A vacuum valve ends in two CF25 ports. At each, a separate insert with the knife edge is fixed to the port tube; the part wanted here pulls that insert against the copper gasket.

Requirements, measured back from the joint face:

- Match ISO 3669 CF25: 54 mm outside, four 6.7 mm holes on a 41.3 mm circle, and a 33 mm recess that centres the gasket.
- Take the insert, 32.9 mm in diameter, whose back face lies 7.6 mm behind the joint face.
- Pass the 25.4 mm tube behind the insert.
- Turn freely to any angle until bolted, so that the valve can be aimed.
- Carry the pull of four M6 bolts.
- Let helium reach the gasket's edge for leak testing.
- Bear a 150 °C bake.

The valve sells 300 a year, so 600 of these are needed.

Free turning means that this ring must not be fixed to the tube. It is a loose ring, held on by the insert in front of it.

It is turned from 304 bar, then drilled and slotted. One 33 mm recess, 7.6 mm deep, centres both insert and gasket, so the two share an axis. Behind it the bore drops to 26 mm. That clears the tube by 0.3 mm all round and leaves a shoulder 3.5 mm wide and 4.3 mm thick, which draws the insert forward as the bolts tighten. The whole ring is 11.9 mm thick.

Two slots, 1.5 mm wide and 1.6 mm deep, run from the recess to the rim. They lie midway between bolt holes, so no bolt blocks them. The outer edges are broken by 0.3 mm for handling.

The model, in OpenSCAD:

```openscad
// Flange. Its back face is at z = 0 and its joint face at z = flange_t.

$fn = 192;

edge = 0.3;  // broken edges
flange_d = 54;
flange_t = 11.9;
bolt_circle = 41.3;
bolt_hole = 6.7;
bolts = 4;
bolt_start = 45;
gasket_d = 33;
leak_slot_w = 1.5;
leak_slot_deep = 1.6;
flange_bore = 26;
insert_z = 4.3;  // the shoulder that draws the insert up
eps = 0.01;

// A round boss or bore on the piece's axis, from z upward.
module disc(d, z, height) {
    translate([0, 0, z]) cylinder(d = d, h = height);
}

// The flange's outside, with both rims chamfered.
module blank() {
    rotate_extrude()
        polygon([
            [0, 0],
            [flange_d / 2 - edge, 0],
            [flange_d / 2, edge],
            [flange_d / 2, flange_t - edge],
            [flange_d / 2 - edge, flange_t],
            [0, flange_t]
        ]);
}

// A round-ended slot along x, centred on the origin.
module slot(centers, width) {
    hull()
        for (x = [-centers / 2, centers / 2])
            translate([x, 0]) circle(d = width);
}

difference() {
    blank();
    disc(flange_bore, -eps, flange_t + 2 * eps);
    disc(gasket_d, insert_z, flange_t);  // centres insert and gasket

    for (i = [0 : bolts - 1])
        rotate([0, 0, bolt_start + i * 360 / bolts])
            translate([bolt_circle / 2, 0, 0])
                disc(bolt_hole, -eps, flange_t + 2 * eps);

    // leak-test slots
    for (a = [90, 270])
        rotate([0, 0, a])
            translate([(gasket_d + flange_d) / 4, 0, flange_t - leak_slot_deep])
                linear_extrude(leak_slot_deep + eps)
                    slot((flange_d - gasket_d) / 2, leak_slot_w);
}
```
